On a robot's wheel suspension, a coil spring stands on a moving arm and pushes up against a fixed rod. This piece passes the spring's force to the rod's head and keeps the spring upright. Heights count from the face that the spring pushes on.

- Rod: 10 mm shoulder, vertical; the underside of its 16 mm head is 4.8 above the datum.
- Spring: 26 outside, 21 inside, 50 long when fitted. The arm's face is then at -50 and moves 14 up and down.
- A rubber ring, 10 × 18 × 7, sits on the rod below the piece. At rest, 15 must stay free between it and the arm.
- Force: 86 N at rest, 290 N with the ring squeezed.
- Splashes from wet floors.
- 400 a year.

Everything here is round and on one axis, so the cap is turned from 6061-T6 bar in the shape of a top hat. Aluminium is ample: 290 N on the ring of metal under the rod's head is about 2.4 MPa. It also stands splashes uncoated.

The flange is 30 mm across, which covers the 26 mm spring with 2 mm to spare all round. Its 4.8 mm thickness fills the room up to the head.

The sleeve below does two jobs. At 18 mm across it keeps the spring upright, with 1.5 mm of air inside the coils. Its length sets the end of travel: 50 less 15 of free rise less 7 of rubber leaves 28 mm. A 10.2 mm bore slips over the shoulder.

CAD program (OpenSCAD, mm):

```openscad
// Spring cap.

$fn = 96;

PLATE_T = 4.76;
CHASSIS_Z = 66;
CHASSIS_TOP = CHASSIS_Z + PLATE_T;
ARM_TOP = 116;
SPRING_FITTED = 50;
ROD_D = 10;
ROD_L = 100;
GUIDE_D = 18;
GUIDE_L = 28;
SPRING_CAP_D = 30;

module spring_cap_section() {
    bore = ROD_D / 2 + 0.1;
    guide = GUIDE_D / 2;
    r = SPRING_CAP_D / 2;
    top = CHASSIS_TOP + ROD_L - ARM_TOP - SPRING_FITTED;

    polygon([
        [bore, -GUIDE_L],
        [guide - 0.5, -GUIDE_L],
        [guide, 0.5 - GUIDE_L],
        [guide, 0],
        [r, 0],
        [r, top - 0.5],
        [r - 0.5, top],
        [bore, top]
    ]);
}

module spring_cap() {
    rotate_extrude()
        spring_cap_section();
}

spring_cap();
```
